A palletizing robot's turntable must slow down before it meets its end buffers. This part, carried under the turntable, works the fixed switch that orders it.
- Datum: the slew axis, and the turntable's flat underside as height zero.
- Switch: flush M12 inductive, range 4 mm, looking up, at radius 351 mm, its face 70 mm below the underside. Working gap 2 mm.
- The signal starts at 105° of slew and lasts until the buffer is fully pressed, at 156.4°.
- Fixed gear teeth reach out to radius 342 mm; a fixed stop post begins at radius 359.5 mm.
- Speed up to 90°/s, in damp, corrosive dust.
- 120 a year.

The signal must last 51.4°, so the vane is an arc of 52°. Its lower edge has to run 2 mm above a switch face that lies 70 mm down, which makes it 68 mm high.

Sideways there are only 17.5 mm between gear and stop post. A 5 mm wall centred on radius 351 leaves 6.5 mm to the teeth and 6 mm to the post. It is S235, laser-cut as a strip about 319 x 68 mm and rolled, and its plain upper edge can be welded to the turntable.

The edge is narrower than the switch's 12 mm face, which shortens the sensing range. The 2 mm gap must therefore be tried with the real switch.

The part in CadQuery (millimetres):

```python
"""Slew vane."""

import cadquery as cq

SWITCH_GAP = 2
SWITCH_NUT = 4
RING_H = 70
RING_STEP = 10
SEAT = 3
RING_GAP = RING_H + RING_STEP - 2 * SEAT
DOG_H = RING_GAP - SWITCH_NUT - SWITCH_GAP
VANE_R = 351
VANE_T = 5
VANE_ARC = 52

vane = (
    cq.Workplane("XZ")
    .moveTo(VANE_R, -DOG_H / 2)
    .rect(VANE_T, DOG_H)
    .revolve(VANE_ARC, (0, 0, 0), (0, 1, 0))
)

result = vane
```
